Screws hold the hot plates of a waffle stick maker to its plastic housings, four in each appliance, and would carry heat straight into the plastic if they touched the plate. This part keeps them apart. The plate's ear is 2.5 mm thick and reaches 190 °C; its hole is 5.8 mm across on the screw-head side and widens slightly beyond. The screw has a 3.5 mm thread and a head 6.6 mm across and 2.9 mm high, and must still clamp the ear firmly on the spacer below it. Screw head and part together have 5 mm of height above the ear. 400,000 a year are needed.

The screw touches the ear in two places, under its head and along the hole, so the bush needs a flange and a sleeve. PPS with 40% glass insulates and stands 190 °C under clamping load.

The flange is 8 mm across, wider than the screw's head, and 1.5 mm thick. With the 2.9 mm head on top that makes 4.4 mm, inside the 5 mm available.

The sleeve is 5.6 mm across to drop into the 5.8 mm hole, and its bore of 3.8 to 3.9 mm clears the thread. That leaves a wall of about 0.9 mm, thin but easy to fill over such a short length.

The sleeve is 2.3 mm long in an ear of 2.5 mm. Being 0.2 mm short, it can't touch the spacer, so the screw's force goes through the flange into the ear and clamps it.

The mould parts under the flange.

The part in CadQuery (millimetres):

```python
"""Ear bush. It keeps the screw off the hot ear, so that the screw doesn't carry heat into the shell's boss."""

import cadquery as cq

EAR_T = 2.5
BUSH_D = 5.6
BUSH_HEAD = 8
BUSH_T = 1.5


def turned(points):
    """A half section (radius, z), revolved."""
    return cq.Workplane("XZ").polyline(points).close().revolve(360, (0, 0, 0), (0, 1, 0))


r, head, end = BUSH_D / 2, BUSH_HEAD / 2, 0.2 - EAR_T

result = turned([(1.9, end), (r - 0.05, end), (r, 0), (head, 0), (head - 0.05, BUSH_T), (1.95, BUSH_T)])
```
